An operator's shelf stands on two slim legs at the front of a cart. Each leg needs tying forward to the equipment rack so that it doesn't sway; that makes 10 ties a year.

Put the datum at the middle of the rack's front bar, which runs across the cart and is 40 mm deep and 20 high. The tie passes the end of this bar, at the same height. The bar's end face has an M5 thread 10 mm behind the datum. The leg is 20 mm square, with its front face 203 mm behind the datum, and has a 5.5 mm hole through it fore and aft on the tie's centre line.

The shelf carries 50 N. Assume that the same force can pull along the tie or push on its middle when someone leans there. Damp air, bare hands nearby.

Loads are small: 50 N at the middle of 203 mm bends it with 2.5 N m, and 50 N along it puts 3.5 MPa in an M5 screw. The joints therefore decide the shape.

A 20 x 20 slotted bar in 6063-T6 matches the leg's width and the rack bar's height, so its sides are flush with the leg and its top with the bar. I saw it to 203 mm, from the datum to the leg.

The two ends differ because the neighbours do. At the front, a 5.5 mm cross hole 10 mm from the end lets a screw pass sideways into the rack bar's thread; a broad washer spans the slot under its head. At the rear, the core is tapped M5, 18 mm deep, for a screw through the leg. The cross hole goes right through, so the piece fits either side of the cart.

The front end stays open beside the rack bar, and the saw leaves its edges sharp where bare hands pass. I therefore have both ends deburred, with their edges broken by about 0.3 mm, those of the slots too, before the tie is fitted.

CAD program (build123d, mm):

```python
"""Front stay, drawn upright: z = 0 is its front end, level with the datum, and z runs back to the leg; x is up, and y across the cart.

The sizes and the table of bars serve the whole cart; only the line "Front stay" is built here.
"""

import functools
from collections import namedtuple
from build123d import *

X, Y, Z = Vector(1, 0, 0), Vector(0, 1, 0), Vector(0, 0, 1)
SIDES = (1, -1)  # aisle side, crop side
Series = namedtuple("Series", "slot lip room floor web wall core tap tap_depth radius grip")
SERIES = {40: Series(8.2, 2.1, 21, 6.2, 1.1, 1.5, 6.8, 8, 24, 3, 5.5), 20: Series(6.2, 1.6, 11, 3.9, 1.0, 1.6, 4.2, 5, 18, 1.5, 4)}
KEY_HOLE = 6  # lets the hexagon key through to a screw whose head lies in the slot
STEP_HOLE = 15  # lets an M8 cap screw's head down to the profile's solid core: 9 kN on 69 mm2, and nothing on the lips
DOWEL_D = 10
DOWEL_SEAT = 6
BLOCK_L = 61.4
BUFFER_T = 10
POST_X, BEAM_X = 245, 315
BAY = 2 * POST_X - 40  # clear width between the posts
CHASSIS_TOP, FRONT_Y, REAR_Y = 380, -265, 1330
CHASSIS_BOTTOM = CHASSIS_TOP - 80
END_BEAM_YS = (FRONT_Y + 20, REAR_Y - 20)
DECK_BAR_YS = (120, 742)
AXLE_Z, AXLE_YS = 150, (-150, 1020)
PILLOW_H = 33.3
PILLOW_BOLTS = 95
LOW_TOP = AXLE_Z - PILLOW_H
BEARING_X = 165  # both wheels of an axle sit outside its bearings, and slide off its end
BEARING_RAIL_Y = (AXLE_YS[0] - 70, AXLE_YS[1] + 70)
AXLE_BAR_YS = [y + b * PILLOW_BOLTS / 2 for y in AXLE_YS for b in SIDES]
LOW_BAR_YS = (40, 830)  # the hangers stand on them
SKIRT_RAIL_Y, SKIRT_POST_YS = (0, LOW_BAR_YS[1] + 20), (170, 490, 640)  # the last post backs the isolator
GUIDE_SCREW_X, CRATE_GUIDE_L = 80, 200
BATTERY_STOP_L = 80
POST_YS = (60, REAR_Y - 20)
EAVES = 1770
ROOF_RAIL_Z, ROOF_RAIL_Y = EAVES + 20, -355
ROOF_BAR_YS = (ROOF_RAIL_Y + 20, POST_YS[0], 380, POST_YS[1])
TRAVERSE_ZS = (1120, ROOF_RAIL_Z)
MULLION_YS = (500, 915)
UPRIGHT_X, UPRIGHT_Y, RACK_TOP = 235, FRONT_Y - 20, 740
RACK_Z, UPRIGHT_BOLTS = RACK_TOP - 20, (20, 60)
ARM_X, RACK_FRONT = 185, -478
RACK_BAR_Y = RACK_FRONT + 20
LEG_Y = END_BEAM_YS[0]
STAY_ZS = (RACK_TOP + 10, RACK_TOP + 30)  # the side bars before and behind the legs
SHELF_TOP = 1135
SHELF_T = 9
SHELF_BAR_Z, SHELF_BAR_YS = SHELF_TOP - SHELF_T - 10, (-433, -30)
SLIDER_X = 190
SLIDER_Z = (262, 614)
GUIDE_SCREW_ZS = (398, 458)
OUT_H = 128
OUT_Z = 367
OUT_BAR_ZS = (OUT_Z + 22, OUT_Z + OUT_H - 20)
BUMPER_L = 530
MAST_Z = (842, 1815)
WORKING = {"traverse": (-490, 10), "lift": (-660, 40), "reach": (0, 320)}
OVERRUN = {"traverse": 20, "lift": 10, "reach": 8}  # on to the buffers; from full speed the drives stop 12, 7 and 6 past the limit sensors
TRAVERSE, LIFT, REACH = [(low - OVERRUN[axis], high + OVERRUN[axis]) for axis, (low, high) in WORKING.items()]
REACH_PITCH = 62
CARRIAGE_X = 100
REACH_ARM_X = (-292, 155)
BEAM_X1, BEAM_X0 = [CARRIAGE_X - end + a * ((REACH_PITCH + BLOCK_L) / 2 + BUFFER_T) for end, a in zip(REACH, SIDES)]
Bar = namedtuple("Bar", "size cells length holes taps dowelled", defaults=((), (), False))
BOTH = (0, 1)
INNER_Y, INNER_L = END_BEAM_YS[0] + 20, END_BEAM_YS[1] - END_BEAM_YS[0] - 40
HANGER_HOLES = [(y - INNER_Y, 0, "+x", 9) for y in LOW_BAR_YS]
BARS = {
    "Bearing rail": Bar(40, 1, BEARING_RAIL_Y[1] - BEARING_RAIL_Y[0], [(y - BEARING_RAIL_Y[0], 0, "+y", 9) for y in AXLE_BAR_YS]),
    "Axle bar": Bar(40, 1, 2 * BEARING_X - 40, taps=BOTH),
    "Low bar": Bar(40, 1, 2 * BEAM_X + 40, [(BEAM_X + 20 + a * x, 0, axis, d) for a in SIDES for x, axis, d in ((BEARING_X, "x", 6.6), (POST_X, "-x", 9))]),
    "Skirt rail": Bar(20, 2, SKIRT_RAIL_Y[1] - SKIRT_RAIL_Y[0], [(y - SKIRT_RAIL_Y[0], 0, "x", 5.5) for y in SKIRT_POST_YS + LOW_BAR_YS]),
    "Skirt post": Bar(20, 1, CHASSIS_BOTTOM - LOW_TOP, taps=(0,)),
    "Hanger": Bar(40, 1, CHASSIS_TOP - 80 - LOW_TOP, taps=BOTH),
    "Inner beam": Bar(40, 1, INNER_L, HANGER_HOLES + [(y - INNER_Y, 0, "-x", 9) for y in MULLION_YS] + [(y - INNER_Y, 0, "+y", 9) for y in DECK_BAR_YS]),
    "Crop inner beam": Bar(40, 1, INNER_L, HANGER_HOLES + [(y - INNER_Y, 0, "-y", 9) for y in DECK_BAR_YS]),
    "Deck bar": Bar(40, 1, BAY, taps=BOTH),
    "End beam": Bar(40, 2, 2 * BEAM_X - 40, taps=BOTH),
    "Outer beam": Bar(40, 2, REAR_Y - FRONT_Y, [(y - FRONT_Y, a * 20, "+y", 9) for y in END_BEAM_YS for a in SIDES]),
    "Battery stop": Bar(20, 1, BATTERY_STOP_L),
    "Crate guide": Bar(20, 1, CRATE_GUIDE_L, [(CRATE_GUIDE_L / 2 + a * GUIDE_SCREW_X, 0, "x", 5.5) for a in SIDES]),
    "Post": Bar(40, 1, EAVES - CHASSIS_TOP),
    "Mullion": Bar(40, 1, TRAVERSE_ZS[0] - 20 - CHASSIS_TOP, taps=BOTH),
    "Traverse beam": Bar(40, 1, POST_YS[1] - POST_YS[0] - 40, [(y - POST_YS[0] - 20, 0, "+x", 9) for y in MULLION_YS]),
    "Window bar": Bar(20, 1, MULLION_YS[1] - MULLION_YS[0] - 40),
    "Roof rail": Bar(40, 1, REAR_Y - ROOF_RAIL_Y, [(y - ROOF_RAIL_Y, 0, "y", KEY_HOLE) for y in ROOF_BAR_YS]),
    "Roof bar": Bar(40, 1, BAY, taps=BOTH),
    "Upright": Bar(40, 1, RACK_TOP - CHASSIS_BOTTOM, [(z, 0, "y", 9) for z in UPRIGHT_BOLTS] + [(z - CHASSIS_BOTTOM, 0, "y", 6.6) for z in GUIDE_SCREW_ZS]
                   + [(RACK_Z - CHASSIS_BOTTOM, 0, "+x", 9)]),
    "Rack beam": Bar(40, 1, 2 * UPRIGHT_X - 40, [(UPRIGHT_X - 20 + a * ARM_X, 0, "-y", 9) for a in SIDES], BOTH),
    "Rack arm": Bar(40, 1, UPRIGHT_Y - 20 - RACK_FRONT, [(20, 0, "y", KEY_HOLE)], (1,)),
    "Rack bar": Bar(40, 1, 2 * ARM_X - 40, taps=BOTH),
    "Rack cap bar": Bar(20, 2, 2 * POST_X - 20, taps=BOTH),
    "Front stay": Bar(20, 1, LEG_Y - 10 - RACK_BAR_Y, [(10, 0, "y", 5.5)], (1,)),
    "Rear stay": Bar(20, 1, POST_YS[0] - 20 - LEG_Y - 10, taps=(0,)),
    "Shelf leg": Bar(20, 1, SHELF_BAR_Z - 10 - CHASSIS_TOP, [(z - CHASSIS_TOP, 0, "y", 5.5) for z in STAY_ZS]),
    "Shelf rail": Bar(20, 1, POST_YS[0] - 20 - SHELF_BAR_YS[0] + 10, [(y - SHELF_BAR_YS[0] + 10, 0, "y", 5.5) for y in SHELF_BAR_YS]),
    "Shelf bar": Bar(20, 1, 2 * POST_X - 20, taps=BOTH),
    "Slider": Bar(40, 2, SLIDER_Z[1] - SLIDER_Z[0], [(z - SLIDER_Z[0], -20, "-y", 9) for z in OUT_BAR_ZS]),
    "Crop slider": Bar(40, 2, SLIDER_Z[1] - SLIDER_Z[0], [(z - SLIDER_Z[0], -20, "+y", 9) for z in OUT_BAR_ZS]),
    "Outrigger bar": Bar(40, 1, 2 * SLIDER_X - 40, taps=BOTH),
    "Bumper bar": Bar(20, 1, BUMPER_L),
    "Mast": Bar(40, 2, MAST_Z[1] - MAST_Z[0], taps=BOTH, dowelled=True),
    "Reach beam": Bar(20, 3, BEAM_X1 - BEAM_X0, taps=BOTH),
    "Reach arm": Bar(20, 3, REACH_ARM_X[1] - REACH_ARM_X[0]),
}


def frame_at(origin, z=Z, x=None):
    """The place with that origin and those axes."""
    return Location(Plane(origin, x_dir=x or (Y if abs(z.X) > 0.5 else X), z_dir=z))


def outline(points, radius=0):
    with BuildSketch(mode=Mode.PRIVATE) as face:
        with BuildLine():
            Polyline(*points, close=True)
        make_face()
        if radius:
            fillet(face.vertices(), radius)
    drawn = face.sketch.faces()[0]
    return drawn if drawn.normal_at().Z > 0 else -drawn


def rod(d, start, way, length):
    return Solid.make_cylinder(d / 2, length, Plane(start, z_dir=way))


def cell_centres(bar):
    return [bar.size * (k - (bar.cells - 1) / 2) for k in range(bar.cells)]


@functools.cache
def bar_section(size, cells):
    s, h, centres = SERIES[size], size / 2, cell_centres(Bar(size, cells, 0))
    half = [(s.slot / 2, h + 1), (s.slot / 2, h - s.lip), (s.room / 2, h - s.lip), (s.room / 2, s.room / 2 + s.web), (s.floor - s.web, s.floor)]
    slot = outline(half + [(-u, v) for u, v in half[::-1]])
    side = h - s.room / 2 - s.wall
    quarter = [(side, h - s.wall), (side, h - side - s.web), (h - s.floor, s.floor - s.web)]
    right = quarter + [(u, -v) for u, v in quarter[::-1]]
    void = outline(right + [(-u, -v) for u, v in right])
    with BuildSketch(mode=Mode.PRIVATE) as section:
        RectangleRounded(size * cells, size, s.radius)
        with Locations(*[Location((c, 0), turn) for c in centres for turn in (0, 180)], Location((centres[0], 0), 90), Location((centres[-1], 0), 270)):
            add(slot, mode=Mode.SUBTRACT)
        with Locations(*[(c, 0) for c in centres]):
            Circle(s.core / 2, mode=Mode.SUBTRACT)
        for c in centres[1:]:
            with Locations((c - h, 0)):
                add(void, mode=Mode.SUBTRACT)
        if size == 40:  # hollow corners
            cell = side - s.wall
            with GridLocations(size * cells - 2 * s.wall - cell, size - 2 * s.wall - cell, 2, 2):
                RectangleRounded(cell, cell, s.radius - s.wall, mode=Mode.SUBTRACT)
    return section.sketch


def hole_axis(along, across, axis):
    """Where a cross hole meets the bar's middle plane, and the side that it is drilled from."""
    side = -1 if axis[0] == "-" else 1
    return (Vector(0, across, along), X * side) if axis[-1] == "x" else (Vector(across, 0, along), Y * side)


name = "Front stay"

bar = BARS[name]
s = SERIES[bar.size]
with BuildPart() as part:
    extrude(bar_section(bar.size, bar.cells), amount=bar.length, dir=Z)
    for along, across, axis, d in bar.holes:
        middle, out = hole_axis(along, across, axis)
        with Locations(frame_at(middle, out)):
            Cylinder(d / 2, bar.size * (bar.cells + 1), mode=Mode.SUBTRACT)
        if axis[0] in "+-":
            add(rod(STEP_HOLE, middle + out * s.floor, out, bar.size), mode=Mode.SUBTRACT)
    for end in bar.taps:
        with Locations(*[(c, 0, end * bar.length) for c in cell_centres(bar)]):
            Cylinder(s.tap / 2, 2 * s.tap_depth, mode=Mode.SUBTRACT)
            if bar.dowelled:
                Cylinder(DOWEL_D / 2, 2 * DOWEL_SEAT, mode=Mode.SUBTRACT)

result = part.part  # both sawn ends are deburred, and their edges broken by about 0.3, which is not drawn
```
